Power electronics in a sealed underwater housing shed 60 W, and the only way out is the metal end cap. This piece carries them and takes the heat there; it should stay below 60 °C in water of 25 °C. Millimetres: x across, y forward from the cap's inner face, z up from the axis.

- Cap: M4 threads at x 0 and ±32, z 0, for 6 mm of screw. They can be reached only from the front. Nuts on the cap leave z ±9.7 free.
- Converter on top, 117 x 61: M3 at x ±53.35, y 27.6 and 78.4.
- Controller carrier below: M3 at x ±57.5, y 70.
- A tray joins on top at z 8: M3 at x ±16 and ±46, y 90.5.
- The whole slides through a 138 bore.
- One a year.

Both heat sources need a flat face and a thick path to the cap, so I choose one solid bar of 6061-T6, 122 x 96 x 16 mm, milled. Sixteen millimetres is what fits between the nuts with a margin.

From the converter's middle, 53 mm out, all 60 W would drop 60 x 0.053 / (167 x 0.00195) = 10 K along the bar. That leaves some 25 K for the paste joint and the cap, to be confirmed by measurement.

The cap's bolts must pass through the length of the block. A hole 96 mm long would need very long screws, so 8 mm wells run 52 mm in from the front edge, and the heads clamp the last 44 mm. M4 x 50 screws then reach 6 mm into the cap.

All other threads are blind, 7 mm of M3. Of the tray's four, two fall between the wells and two outside them, and those from above and below miss each other.

CAD program (CadQuery, mm):

```python
"""Heat block. Converter above, speed controllers below, paste on every face: 60 W reach the sea through the cap at 0.4 K/W.
Here y runs aft, and the cap's inner face is at y = 332; x and z are the brief's."""

import cadquery as cq

SIDES = (1, -1)
PORT_T = 12
TUBE_L = 300
COLLAR_T = 10
TUBE_Y = PORT_T + COLLAR_T
CAP_Y = TUBE_Y + TUBE_L + COLLAR_T
BLOCK_W, BLOCK_L, BLOCK_H, BLOCK_GRIP, BLOCK_BOLT_XS, BLOCK_SCREW_XS = 122, 96, 16, 44, (-32, 0, 32), (-46, -16, 16, 46)
TRAY_LAP = 11
BLOCK_Y = CAP_Y - BLOCK_L
BRICK_Y, BRICK_HOLES = 279, [(x, y) for x in (-53.35, 53.35) for y in (-25.4, 25.4)]  # full brick
RACK_Y = 262
RACK_SCREW_X = 57.5
CLEAR = {2.5: 2.9, 3: 3.4, 4: 4.5, 5: 5.5, 6: 6.4}
HEAD_ROOM = {3: 6.4, 4: 8, 5: 9.6}


def blind_threads(body, plane, points, m):
    return (
        body.copyWorkplane(cq.Workplane(plane))
        .pushPoints(points)
        .cboreHole(m - PITCH[m], m, BLIND_THREAD, BLIND_DRILLED)
    )


BLIND_THREAD, BLIND_DRILLED = 7, 9

BLOCK_SEATS = [(x, BLOCK_Y + TRAY_LAP / 2) for x in BLOCK_SCREW_XS]
BRICK_SEATS = [(x, BRICK_Y + y) for x, y in BRICK_HOLES]
RACK_SEATS = [(s * RACK_SCREW_X, 0) for s in SIDES]
PITCH = {2.5: 0.45, 3: 0.5, 4: 0.7, 5: 0.8, 6: 1, 10: 1.5}

TOP = cq.Plane(origin=(0, 0, BLOCK_H / 2), xDir=(1, 0, 0), normal=(0, 0, 1))
UNDER = cq.Plane(origin=(0, RACK_Y, -BLOCK_H / 2), xDir=(1, 0, 0), normal=(0, 0, -1))

slab = cq.Workplane("XY", origin=(0, BLOCK_Y + BLOCK_L / 2, 0)).box(BLOCK_W, BLOCK_L, BLOCK_H)

# Clearance holes under the heads, and wells over them.
slab = (
    slab.copyWorkplane(cq.Workplane("XZ", origin=(0, BLOCK_Y, 0)))
    .pushPoints([(x, 0) for x in BLOCK_BOLT_XS])
    .cboreHole(CLEAR[4], HEAD_ROOM[4], BLOCK_L - BLOCK_GRIP)
)

slab = blind_threads(slab, TOP, BLOCK_SEATS + BRICK_SEATS, 3)
slab = blind_threads(slab, UNDER, RACK_SEATS, 3)

result = slab
```
